The two front wing halves of a drone plug onto its fuselage, and this beam passes through the body to carry most of their bending. It slides in a sleeve that reaches 249.5 mm to each side of the centre line, and on into a socket in each wing from 250 to 450 mm. Sleeve and sockets are 30.4 mm wide and 25.4 mm high inside. An M6 bolt from above, 285 mm from the centre line on each side, locks the wing to a threaded block bonded inside the beam. A lift rotor pulls up with 400 N at 1,030 mm; a smaller second beam takes 22% of the moment, which leaves 243 N m for this one at the wing root. It is pulled out by hand for transport. Quantity: 60 a year.

Depth is limited to the socket's 25.4 mm, so the choice is the wall. I take a 30 × 25 mm box in 6061-T6, which leaves 0.4 mm of play for sliding by hand. With a 2.5 mm wall the section modulus is 1,792 mm³, so 243 N m gives 136 MPa against a yield of 240. A 1.5 mm wall would reach 201 MPa, too little in hand for a wing joint. A solid bar would weigh three times as much.

The joiner is one piece from socket to socket, so the moments of the two wings meet inside it and the fuselage doesn't have to carry them. It is sawn from box section to 896 mm at its longer face, which ends about 2 mm short of each socket's outer end.

Both ends are sawn at 25 degrees, as a lead-in when the wing is offered up. The 6.6 mm bolt holes go through the upper wall only. They lie 35 mm into the sockets, past the point of greatest moment.

The model, in OpenSCAD:

```openscad
// Front main joiner.

$fn = 96;
eps = 0.01;

FRONT_ROOT = 250;
M6_CLEAR = 6.6;
FRONT_MAIN = [30, 25, 2.5, 200];  // width, depth, wall, reach into the wing
LOCK_X = 35;
SCARF = 25;


module box_section(width, depth, wall, start, end, bolts = [], scarf = 0) {
    slant = tan(scarf) * depth / 2;
    difference() {
        rotate([90, 0, 0])
            linear_extrude(width, center = true)
                polygon([[start - slant, -depth / 2], [end + slant, -depth / 2],
                         [end - slant, depth / 2], [start + slant, depth / 2]]);
        translate([(start + end) / 2, 0, 0])
            cube([end - start + 2 * depth, width - 2 * wall, depth - 2 * wall], center = true);
        for (x = bolts)  // through the upper wall
            translate([x, 0, depth / 2 - wall - 1])
                cylinder(d = M6_CLEAR, h = wall + 1 + eps);
    }
}


module joiner_bar(root, joiner) {
    reach = root + joiner[3] - 8;
    box_section(joiner[0], joiner[1], joiner[2], -reach, reach, [-root - LOCK_X, root + LOCK_X], SCARF);
}


joiner_bar(FRONT_ROOT, FRONT_MAIN);
```
